Bolted behind a rotary table's housing, this part carries the servo, encloses its spur gears in their own oil and houses the clamp's air valve; 50 a year, under coolant. Positions are across (away from the cradle), up and back, from the worm's axis in the housing's rear face. A 96 mm gear turns on that axis, 38 to 58 mm back, its washer reaching 63.5. The servo (14 kg, 12 Nm, 110 mm spigot, four M8 on 145 mm) sits at −21.3, +65.6, 84 back; its 50 mm pinion starts 31 back. Switches in the housing at −23, +142 and +38, +230 need spanner access. A bar must reach the backlash adjuster from the outer side, 11 and 30 mm back, without draining oil. Air at 5.5 bar enters opposite and leaves by two G1/8 ports on the outer side. A sheet cover, 161 × 400 mm inside, slides on from behind to 58 mm back.

Gear rooms, a valve bay and a motor seat in one oil-tight body suit a casting, and at 50 a year a sand pattern in GJL-300 serves. The motor's room and the hollow under the valve have 2° of draft.

The gears' 69 mm centre distance matters most. Two 8 mm dowels locate the case on the housing, and the motor's spigot seat is bored to suit. The gear's room is bored 100 mm by 65 deep, 2 mm clear of the teeth, and leaves 19 mm of iron for the motor thread that lies over it. That thread goes right through into the room, outside the motor's O-ring, so its screw is set in thread sealant to keep the oil in.

The level glass lies 24 mm below the worm's axis, so the gear dips in the oil. The 29 × 56 mm side hatch starts 6 mm above that level and can be opened with the oil in.

The valve bay's floor is 22 mm thick, with 22 and 28 mm wells through it for the switches. Air drillings run inside the valve's pad, and a hollow beneath gathers its exhaust.

CAD program (CadQuery, mm):

```python
"""Gear case.

The origin is on the table's axis, in the housing's face toward the cradle; X runs across, Y back and Z up.
The brief's datum, the worm's axis in the housing's rear face, lies at (56, 180, -142).
"""

from math import cos, radians, sin
import cadquery as cq

PX = (1, 0, 0)
NX = (-1, 0, 0)
PY = (0, 1, 0)
NY = (0, -1, 0)
PZ = (0, 0, 1)


def circle_of(count, diameter, z, start=0.0):
    """Evenly spaced places on a bolt circle about Z."""
    angles = [radians(start + 360 * k / count) for k in range(count)]
    return [(diameter / 2 * cos(a), diameter / 2 * sin(a), z) for a in angles]


G18, G14, G38, G34 = 9.73, 13.16, 16.66, 26.44  # ISO 228 pipe threads
G18_DEPTH = 9
PITCH = {3: 0.5, 4: 0.7, 5: 0.8, 6: 1, 8: 1.25, 10: 1.5, 12: 1.75, 16: 2, 25: 1.5,
         G18: 0.907, G14: 1.337, G38: 1.337, G34: 1.814}
TAP_DRILL = {3: 2.5, 4: 3.3, 5: 4.2, 6: 5, 8: 6.8, 10: 8.5, 12: 10.2, 16: 14, 25: 23.5, G18: 8.8, G14: 11.8, G38: 15.25, G34: 24.5}
CLEARANCE = {3: 3.4, 4: 4.5, 5: 5.5, 6: 6.6, 8: 9, 10: 11, 12: 13.5, 16: 17.5}
COUNTERBORE = {4: 8, 5: 10, 6: 11, 8: 14, 10: 17.5, 12: 20, 16: 26}
HEAD_SINK = {d: d + 1 for d in COUNTERBORE}  # a cap screw's head lies 1 under the face
GLAND_DEPTH = 0.8
DOWEL_PLAY = 0.03  # dowels in blind holes are tight in one piece, and a slip fit in the one that lifts off
CAST_STOCK = 3
POCKET_DRAFT = 2
HOUSING_T = 125
HOUSING_HALF = 180
BEARING_W = 25
WHEEL_FRONT = 41
WHEEL_W = 30
DOG_X = (BEARING_W + WHEEL_FRONT) / 2
HOME_SWITCH_AT = (DOG_X, HOUSING_HALF, 0)  # in the housing, in line with the dog that it senses
WORM_CENTRES = 142
WORM_X = WHEEL_FRONT + WHEEL_W / 2
SPUR_MODULE = 2
GEAR_TEETH = 46
PINION_TEETH = 23
SPUR_CENTRES, MESH_ANGLE = SPUR_MODULE * (GEAR_TEETH + PINION_TEETH) / 2, -18  # the motor's way from the worm, from upright
MOTOR_X, MOTOR_Z = WORM_X + SPUR_CENTRES * sin(radians(MESH_ANGLE)), SPUR_CENTRES * cos(radians(MESH_ANGLE)) - WORM_CENTRES
MOTOR_SPIGOT = (110, 6)
MOTOR_SCREWS = circle_of(4, 145, 0, 45)
PRESSURE_PORT = (94, HOUSING_HALF, 88)
CASE_LEFT, CASE_BOTTOM, CASE_TOP, CASE_BACK = -40, -207, 177, 264
COVER_T = 2
COVER_FRONT = 238
COVER_TOP = 197
CASE_CORNER = 4
COVER_LAND = 250  # the cover's sides are screwed against the case as far as here
COVER_SEAL_GAP = 1
GEAR_ROOM_D, GEAR_ROOM_DEPTH, MOTOR_ROOM_D, MOTOR_ROOM_FLOOR = 100, 65, 102, 206
CASE_GLASS_AT, CASE_FILLER_AT = (HOUSING_T, 228, -166), (HOUSING_T, 222, -42)  # the spur gear dips in an oil bath of its own
CASE_DRAIN_AT = (WORM_X, 220, CASE_BOTTOM)  # beyond the edge of the plate that the table stands on
HATCH_AT, HATCH_SIZE, HATCH_CORNER, HATCH_DEPTH = (HOUSING_T, 199.5, -132), (29, 56), 7, 40  # above the oil
HATCH_SCREWS = [(x, y, 0) for x in (-11, 11) for y in (-35, 35)]
BAY_X, BAY_Z, BAY_FLOOR, BAY_CORNER = (-24, 109), (-13, 165), 202, 12  # the valve bay
VALVE_PAD, VALVE_PAD_BOTTOM = 226, 108
CASE_LONG_SCREWS = [(x, CASE_BACK, z) for x, z in ((12, -192), (112, -192), (112, -60))]
CASE_SHORT_SCREWS = [(x, BAY_FLOOR, z) for x, z in ((12, 60), (66, 85))]
CASE_SCREW_SINK = 19
CASE_DOWELS, CASE_DOWEL_D, CASE_DOWEL_L = [(x, HOUSING_HALF, z) for x, z in ((114, -78), (108, 140))], 8, 20
SWITCH_WELLS = [(HOME_SWITCH_AT, 22), (PRESSURE_PORT, 28)]  # box spanners reach both switches through the bay's floor
COVER_SCREW_Y, COVER_SCREW_Z = 244, (-160, -20, 180)
AIR_Y, AIR_IN_Z, AIR_CLAMP_Z, AIR_RELEASE_Z = 211, 140, 128, 152  # drillings under the valve pad
VALVE_X, VALVE_H, VALVE_ROW = 32, 24, 6  # the valve's five ports lie in two rows
VALVE_SUPPLY = (VALVE_ROW, 0, 0)
VALVE_OUTLETS, VALVE_EXHAUSTS = ([(x, z - AIR_IN_Z, 0) for z in (AIR_CLAMP_Z, AIR_RELEASE_Z)] for x in (-VALVE_ROW, VALVE_ROW))
VALVE_SCREWS = [(0, y, VALVE_H) for y in (-18, 18)]
EXHAUST_AT = (HOUSING_T, 190, 114)  # both exhausts blow into the hollow under the pad, and leave it here
EARTH_SCREWS = [(0, BAY_FLOOR, 30), (-5, BAY_FLOOR, 88)]
CABLE_PORT, CABLE_PORT_D = (HOUSING_T, 219, 48), 30
CABLE_FLANGE = (46, 36, 5)
CABLE_FLANGE_SCREWS = [(x, y, CABLE_FLANGE[2]) for x in (-18, 18) for y in (-13.5, 13.5)]
INLET_SIZE, INLET_Y = (38, 34, 28), 203
INLET_SCREWS = [(-INLET_SIZE[0], 25, z) for z in (-6.5, 6.5)]


def on_level(places, z):
    return [(x, y, z) for x, y, _ in places]


def rounded_block(xs, ys, zs, radius):
    """A block or pocket with its edges along Y rounded."""
    return (
        cq.Workplane("XY", origin=(xs[0], ys[0], zs[0]))
        .box(xs[1] - xs[0], ys[1] - ys[0], zs[1] - zs[0], centered=False)
        .edges("|Y")
        .fillet(radius)
    )


def rounded_rectangle(width, height, radius):
    return cq.Sketch().rect(width, height).vertices().fillet(radius)


def holes(body, places, way, *steps):
    """Holes from places along way; each step is (diameter, depth)."""
    for place in places:
        for d, depth in steps:
            body = body.cut(cq.Workplane(cq.Plane(place, normal=way)).circle(d / 2).extrude(depth))
    return body


def tapped(body, places, way, d, depth):
    """Threads, drilled three pitches deeper."""
    return holes(body, places, way, (d, depth), (TAP_DRILL[d], depth + round(3 * PITCH[d])))


def counterbored(body, places, way, d, through, sink=None):
    return holes(body, places, way, (CLEARANCE[d], through), (COUNTERBORE[d], sink or HEAD_SINK[d]))


def cast_pocket(mouth, depth, root=4):
    """What the sand leaves open: the sketch drawn along its normal, with draft and a rounded floor."""
    floor = cq.selectors.DirectionMinMaxSelector(mouth.plane.zDir)
    return mouth.extrude(depth, taper=POCKET_DRAFT).faces(floor).edges().fillet(root)


ON_MOTOR = cq.Plane((MOTOR_X, 0, MOTOR_Z), PZ, PY)


def seen_from(frame, places):
    return [frame.toWorldCoords(p).toTuple() for p in places]


WORM_MOUTH = (WORM_X, HOUSING_HALF, -WORM_CENTRES)
AIR_OUTLETS = [(HOUSING_T, AIR_Y, z) for z in (AIR_CLAMP_Z, AIR_RELEASE_Z)]
ON_VALVE = cq.Plane((VALVE_X, VALVE_PAD, AIR_IN_Z), NX, PY)
ON_HATCH = cq.Plane(HATCH_AT, PY, PX)
ON_CABLE_PORT = cq.Plane(CABLE_PORT, PZ, PX)
SPIGOT_STEP, SPIGOT_CORNER = COVER_T + COVER_SEAL_GAP, COVER_T - COVER_SEAL_GAP
SPIGOT_X, SPIGOT_Z = (CASE_LEFT + SPIGOT_STEP, HOUSING_T - SPIGOT_STEP), (CASE_BOTTOM + SPIGOT_STEP, COVER_TOP - SPIGOT_STEP)
LAND_X, LAND_Z = (CASE_LEFT + COVER_T, HOUSING_T - COVER_T), (SPIGOT_Z[0] - 0.5, SPIGOT_Z[1] + 0.5)
MOTOR_SEAT, MOTOR_ORING = (MOTOR_X, CASE_BACK, MOTOR_Z), (115, 2)
MOTOR_GROOVE_BORE, MOTOR_GROOVE_W, MOTOR_GROOVE_DEPTH = MOTOR_ORING[0] - 0.5, 3, GLAND_DEPTH * MOTOR_ORING[1]  # under its flange
COVER_THREADS = [[(x, COVER_SCREW_Y, z) for z in COVER_SCREW_Z] for x in LAND_X]
AIR_INLET = (CASE_LEFT, AIR_Y, AIR_IN_Z)
INLET_THREADS = [(CASE_LEFT, INLET_Y + y, AIR_IN_Z + z) for _, y, z in INLET_SCREWS]
VALVE_PORTS, EXHAUST_PORTS = seen_from(ON_VALVE, [VALVE_SUPPLY, *VALVE_OUTLETS]), seen_from(ON_VALVE, VALVE_EXHAUSTS)
VALVE_THREADS = seen_from(ON_VALVE, on_level(VALVE_SCREWS, 0))
HATCH_THREADS, CABLE_THREADS = seen_from(ON_HATCH, HATCH_SCREWS), seen_from(ON_CABLE_PORT, on_level(CABLE_FLANGE_SCREWS, 0))


def motor_room():
    """The cast room round the pinion; it opens into the gear's room."""
    mouth = cq.Workplane("XZ", origin=(MOTOR_X, CASE_BACK + CAST_STOCK, MOTOR_Z)).circle(MOTOR_ROOM_D / 2)
    return cast_pocket(mouth, CASE_BACK + CAST_STOCK - MOTOR_ROOM_FLOOR)


def pad_hollow():
    """Keeps the wall under the valve pad even, and gathers the valve's exhaust."""
    plane = cq.Plane((50, HOUSING_HALF - CAST_STOCK, AIR_IN_Z - 4), PX, PY)
    mouth = cq.Workplane(plane).placeSketch(rounded_rectangle(88, 56, BAY_CORNER))
    return cast_pocket(mouth, 22)


case = (
    rounded_block((CASE_LEFT, HOUSING_T), (HOUSING_HALF, COVER_FRONT), (CASE_BOTTOM, CASE_TOP), CASE_CORNER)
    .union(rounded_block(LAND_X, (COVER_FRONT, COVER_LAND), LAND_Z, COVER_T))
    .union(rounded_block(SPIGOT_X, (COVER_LAND, CASE_BACK), SPIGOT_Z, SPIGOT_CORNER))
    .cut(rounded_block(BAY_X, (VALVE_PAD, CASE_BACK), BAY_Z, BAY_CORNER))
    .cut(rounded_block(BAY_X, (BAY_FLOOR, CASE_BACK), (BAY_Z[0], VALVE_PAD_BOTTOM), BAY_CORNER))
    .cut(motor_room())
    .cut(pad_hollow())
)
case = holes(case, [WORM_MOUTH], PY, (GEAR_ROOM_D, GEAR_ROOM_DEPTH))
# Hatch over the backlash adjuster
case = case.cut(
    cq.Workplane(ON_HATCH).placeSketch(rounded_rectangle(*HATCH_SIZE, HATCH_CORNER)).extrude(-HATCH_DEPTH)
)
case = tapped(case, HATCH_THREADS, NX, 5, 10)
# Gear oil: filler G1/4, level glass G1/4, drain G3/8
case = holes(case, [CASE_FILLER_AT], NX, (G14, 13), (TAP_DRILL[G14], 66))
case = holes(case, [CASE_GLASS_AT], NX, (G14, 13), (TAP_DRILL[G14], 34))
case = holes(case, [CASE_DRAIN_AT], PZ, (G38, 18))
# Servo 130 input; two dowels set the gears' centre distance
case = holes(case, [MOTOR_SEAT], NY, (MOTOR_SPIGOT[0], MOTOR_SPIGOT[1] + 0.5))
case = case.cut(
    cq.Workplane("XZ", origin=MOTOR_SEAT)
    .circle(MOTOR_GROOVE_BORE / 2 + MOTOR_GROOVE_W)
    .circle(MOTOR_GROOVE_BORE / 2)
    .extrude(MOTOR_GROOVE_DEPTH)
)
case = tapped(case, seen_from(ON_MOTOR, on_level(MOTOR_SCREWS, CASE_BACK)), NY, 8, CASE_BACK - HOUSING_HALF - GEAR_ROOM_DEPTH)
case = holes(case, CASE_DOWELS, PY, (CASE_DOWEL_D + DOWEL_PLAY, CASE_DOWEL_L / 2 + 2))
case = counterbored(case, CASE_LONG_SCREWS, NY, 8, CASE_BACK - HOUSING_HALF, CASE_SCREW_SINK)
case = holes(case, CASE_SHORT_SCREWS, NY, (CLEARANCE[8], BAY_FLOOR - HOUSING_HALF))
for place, d in SWITCH_WELLS:
    case = holes(case, [place], PY, (d, BAY_FLOOR - HOUSING_HALF))
for side, way in zip(COVER_THREADS, (PX, NX)):
    case = tapped(case, side, way, 5, 10)
# Air: inlet to the valve, its outlets to two ports G1/8, its exhausts to the silencer
case = holes(case, [AIR_INLET], PX, (6.5, VALVE_X - VALVE_ROW - CASE_LEFT + 3))
case = tapped(case, AIR_OUTLETS, NX, G18, G18_DEPTH)
case = holes(case, AIR_OUTLETS, NX, (TAP_DRILL[G18], HOUSING_T - VALVE_X - VALVE_ROW + 3))
case = holes(case, VALVE_PORTS, NY, (4, VALVE_PAD - AIR_Y))
case = holes(case, EXHAUST_PORTS, NY, (4, VALVE_PAD - EXHAUST_AT[1]))
case = holes(case, [EXHAUST_AT], NX, (G18, G18_DEPTH), (TAP_DRILL[G18], 45))
case = tapped(case, VALVE_THREADS, NY, 3, 8)
case = tapped(case, INLET_THREADS, PX, 5, 10)
case = tapped(case, EARTH_SCREWS, NY, 5, 10)
case = holes(case, [CABLE_PORT], NX, (CABLE_PORT_D, HOUSING_T - BAY_X[1]))
case = tapped(case, CABLE_THREADS, NX, 4, 9)

result = case
```
